A servo motor's rotor is balanced by removing metal at both ends of its magnet core. One ring at each end supplies that metal; 40,000 are needed a year.

- Seat: a steel shaft, 29.97 mm across.
- Space: at the front, 4 mm between a 33 mm shaft collar and the core.
- The magnets end 0.1 mm from the ring, between 21 and 25 mm from the axis. The ring must not draw flux from one pole to the next.
- The finished rotor is pushed through a stator bore of 51.6 mm.
- It turns at up to 5000 rpm and may reach 100 °C. The ring must never slip.

Steel here would short-circuit the ends of the magnets, so the ring is aluminium, 6061-T6, turned from tube.

It is shrunk on, which needs no screw or key that would itself upset the balance. The bore is 29.89 mm, 0.08 mm under the shaft. Aluminium grows more than steel: over 80 K the fit loses 30 × 11.7e-6 × 80 = 0.03 mm, and 0.05 mm remains at 100 °C.

The outside is 49 mm, which clears the stator's bore by 1.3 mm all round as the rotor goes in. That leaves a face 9.5 mm wide at the rear, and 8 mm beside the collar in front, for the balancing machine to drill, much of it far from the axis, where a small hole counts most. The 4 mm thickness fills the space between collar and core. Edges have 0.3 mm chamfers, and both faces are alike, so it can't be fitted the wrong way round.

The model, in build123d:

```python
"""Balance ring."""

from build123d import *

LEAD_IN, EDGE_BREAK = 0.5, 0.3
CORE_SEAT_D = 30
RING_SHRINK = 0.08
PACK_PLAY = 0.03  # the shaft's seat is so much under the core's bore of 30
BALANCE_D = 49
BALANCE_T = 4


def half_section(points):
    """The face to revolve about z, from its (radius, z) corners."""
    with BuildSketch(Plane.XZ) as section:
        with BuildLine():
            Polyline(*points, close=True)
        make_face()
    return section.sketch


def bush_line(outside, bore, length, lead=LEAD_IN):
    ro, ri = outside / 2, bore / 2
    return [(ri + lead, 0), (ro - lead, 0), (ro, lead), (ro, length - lead), (ro - lead, length), (ri + lead, length), (ri, length - lead), (ri, lead)]


BALANCE_RING = (BALANCE_D, CORE_SEAT_D - PACK_PLAY - RING_SHRINK, BALANCE_T)

with BuildPart() as ring:
    revolve(half_section(bush_line(*BALANCE_RING, EDGE_BREAK)), Axis.Z)

result = ring.part
```
